This upright joins the bottom and top of a small pool ROV's side frame and carries a stern thruster. Measure from the centre of the lower fitting. Both fittings are PVC with plain parallel sockets, 20.2 mm bore and 16 mm deep. The lower socket's floor is at 12 mm and the upper one's at 136 mm.

The thruster is strapped to the outboard side at 74 mm, with its shaft 27 mm from the upright's centre line. Two ST3.5 tapping screws hold the strap, at 50 and 98 mm. They thread into a PVC rod, 12 mm across and 62 mm long, that lies inside against the outboard wall.

Thrust is about 2 N, but a knock on the thruster can reach 36 N in any direction, up to 53 mm from the strap along the shaft. The frame floods, so water must pass through. We need 300 a year.

The sockets and the inner rod suggest ordinary 20 mm PVC pipe. It cements into both fittings, and its 16 mm bore takes the 12 mm rod with room for water to pass. Sawn to 124 mm, it reaches both socket floors.

A 36 N knock at mid-length gives at most 36 × 124 / 4 = 1.1 N m. Over a section modulus of 464 mm³ that is 2.4 MPa. Sideways at 53 mm from the strap, it also twists the pipe with 36 × 53 = 1.9 N m, or 2 MPa in shear. Even three times these stresses at the edge of a screw hole are little for PVC, so the 2 mm wall is ample.

Two 3.8 mm holes, 48 mm apart and centred on the length, let the ST3.5 screws pass freely and pull on the rod behind. They go through the outboard wall only. The opposite wall has no screw to pass, so it stays whole. The holes are 38 mm from each end, well clear of the 16 mm that sits in cement. Because they are centred, the pipe fits either way up and on either side of the vehicle.

CAD program (build123d, mm):

```python
"""Thruster upright. z = 0 is its lower end, 12 mm above the centre of the lower fitting; x points outboard."""

from build123d import *

PIPE_D, PIPE_WALL = 20, 2
PIPE_BORE = PIPE_D - 2 * PIPE_WALL
FITTING_REACH = 28
SOCKET_DEPTH = 16
SOCKET_FLOOR = FITTING_REACH - SOCKET_DEPTH
WIDTH, HEIGHT, RISER_HEIGHT = 136, 148, 82
STUB_SPAN, RISER_Y = 60, 124
UPRIGHT_L, CROSSBAR_L, BOTTOM_RAIL_L, RISER_L, STUB_L = (span - 2 * SOCKET_FLOOR for span in (HEIGHT, WIDTH, RISER_Y, RISER_HEIGHT, STUB_SPAN))
SCREW_SPAN = 48
SCREW_HOLE = 3.8
length = UPRIGHT_L
d = PIPE_D
bore = PIPE_BORE
strap_holes = True

with BuildPart() as pipe:
    with BuildSketch():
        Circle(d / 2)
        Circle(bore / 2, mode=Mode.SUBTRACT)
    extrude(amount=length)
    if strap_holes:
        with BuildSketch(Plane.YZ):
            with Locations((0, length / 2)), GridLocations(0, SCREW_SPAN, 1, 2):
                Circle(SCREW_HOLE / 2)
        extrude(amount=d, mode=Mode.SUBTRACT)

result = pipe.part
```
